Between a hydraulic motor and the slurry drum below it we need a housing that carries the motor and seals its shaft. 150 a year.

Datum: the housing's seat, a faced 142 mm circle on the drum's top plate. Below it the plate is 16 mm thick, with an 88.8 mm centre hole; it can be drilled to suit you.
- Motor face: 44 mm above the datum. Pilot 82.55 × 6.35 mm; four holes for 1/2 in screws on a 106.4 mm circle.
- Turning inside: a hub with a hardened 60 mm track from 9 mm below to 29 mm above the datum.
- Upright plates stand 76.5 mm either side of the axis.

The motor reverses with 500 N·m. Slurry presses from below with up to 2 bar, and the operator pumps in grease every day. Neither may push the seal out, and slurry must not leak past the housing.

Pressure comes from both sides in turn, so the seal is trapped. A 60 × 80 × 7 mm pressure seal sits against a shoulder above, which takes the slurry's push. A snap ring below takes the grease's. Above the seal the bore is 68 mm, which leaves a 4 mm grease space round the hub, fed by a nipple in the side.

The body is 140 mm across, 6.5 mm clear of the upright plates. An 88 mm spigot, 11 mm long, enters the top plate. Four M10 threads on a 114 mm circle take screws from below, and an O-ring groove lies outside them.

Torque goes through two 8 mm dowels on the same circle: 500 / 0.114 = 4.4 kN each, or 87 MPa in shear.

The screw holes from above and below are each 25 mm deep in 44 mm of height, so they are set 45° apart. C45 steel is turned from thick tube, then drilled, reamed and tapped, and zinc plated.

The model, in CadQuery:

```python
"""Seal housing."""

import cadquery as cq

D14 = 6.35
M10 = 10
D12 = 12.7
TAP_DRILL = {M10: 8.5, D12: 10.8}
DRILLED_ON = 5
MOTOR_PCD = 106.4
PILOT_D = 82.55
PILOT_H = 6.35
HOUSING_D, HOUSING_H, SPIGOT_D, SPIGOT_H, HOUSING_PCD = 140, 44, 88, 11, 114
OIL_SEAL_D = 80
OIL_SEAL_W = 7
GREASE_BORE = 68
CLIP_D = 83.5
CLIP_SLOT = 2.65
CLIP_Z = -8
SHOULDER_Z = CLIP_Z + CLIP_SLOT + OIL_SEAL_W
ORING_D = 132.5
ORING_SLOT = 3.4
ORING_DEPTH = 1.9
DOWEL_AZ = 22.5
DOWEL_DRILL = 7.8
DOWEL_REAMED = 13
DOWEL_PRESS = 7.98
TAPPED_DEPTH, NIPPLE_AZ, NIPPLE_Z, NIPPLE_TAP, GREASE_WAY = 20, 202.5, 26, 9, 5.5
BORE_CHAMFER = 1

PILOT_BORE, PILOT_DEPTH, LEAD_IN = PILOT_D + 0.03, PILOT_H + 1, 1.5

bore, pilot, spigot, outside = OIL_SEAL_D / 2, PILOT_BORE / 2, SPIGOT_D / 2, HOUSING_D / 2

# (radius, z) corners, revolved about z
housing = (
    cq.Workplane("XZ")
    .polyline([
        (bore + 0.5, -SPIGOT_H), (spigot - 1, -SPIGOT_H), (spigot, 1 - SPIGOT_H), (spigot, 0), (outside, 0),
        (outside, HOUSING_H - 1), (outside - 1, HOUSING_H), (pilot + BORE_CHAMFER, HOUSING_H), (pilot, HOUSING_H - BORE_CHAMFER),
        (pilot, HOUSING_H - PILOT_DEPTH), (GREASE_BORE / 2, HOUSING_H - PILOT_DEPTH), (GREASE_BORE / 2, SHOULDER_Z),
        (bore, SHOULDER_Z), (bore, LEAD_IN - SPIGOT_H),
    ])
    .close()
    .revolve(360, (0, 0, 0), (0, 1, 0))
)

# Clip groove and O-ring groove
clip_groove = cq.Workplane("XY", origin=(0, 0, CLIP_Z)).circle(CLIP_D / 2).extrude(CLIP_SLOT)
oring_groove = (
    cq.Workplane("XY")
    .circle((ORING_D + ORING_SLOT) / 2)
    .circle((ORING_D - ORING_SLOT) / 2)
    .extrude(ORING_DEPTH)
)
housing = housing.cut(clip_groove).cut(oring_groove)

# Tapped holes and dowel holes in the underside; "YX" looks down, its angles run from +Y to +X
underside = cq.Workplane("YX")
housing = (
    housing.copyWorkplane(underside)
    .polarArray(HOUSING_PCD / 2, 0, 360, 4)
    .cboreHole(TAP_DRILL[M10], M10, TAPPED_DEPTH, TAPPED_DEPTH + DRILLED_ON)
    .copyWorkplane(underside)
    .polarArray(HOUSING_PCD / 2, 90 - DOWEL_AZ, 360, 2)
    .cboreHole(DOWEL_DRILL, DOWEL_PRESS, DOWEL_REAMED, DOWEL_REAMED + 1)
)

# Tapped holes for the motor
housing = (
    housing.copyWorkplane(cq.Workplane("XY", origin=(0, 0, HOUSING_H)))
    .polarArray(MOTOR_PCD / 2, 45, 360, 4)
    .cboreHole(TAP_DRILL[D12], D12, TAPPED_DEPTH, TAPPED_DEPTH + DRILLED_ON)
)

# Grease nipple thread and the way in to the bore
housing = (
    housing.copyWorkplane(cq.Workplane("XY"))
    .transformed(rotate=(0, 0, NIPPLE_AZ))
    .transformed(rotate=(0, 90, 0), offset=(outside, 0, NIPPLE_Z))
    .cboreHole(GREASE_WAY, D14, NIPPLE_TAP, outside)
)

result = housing
```
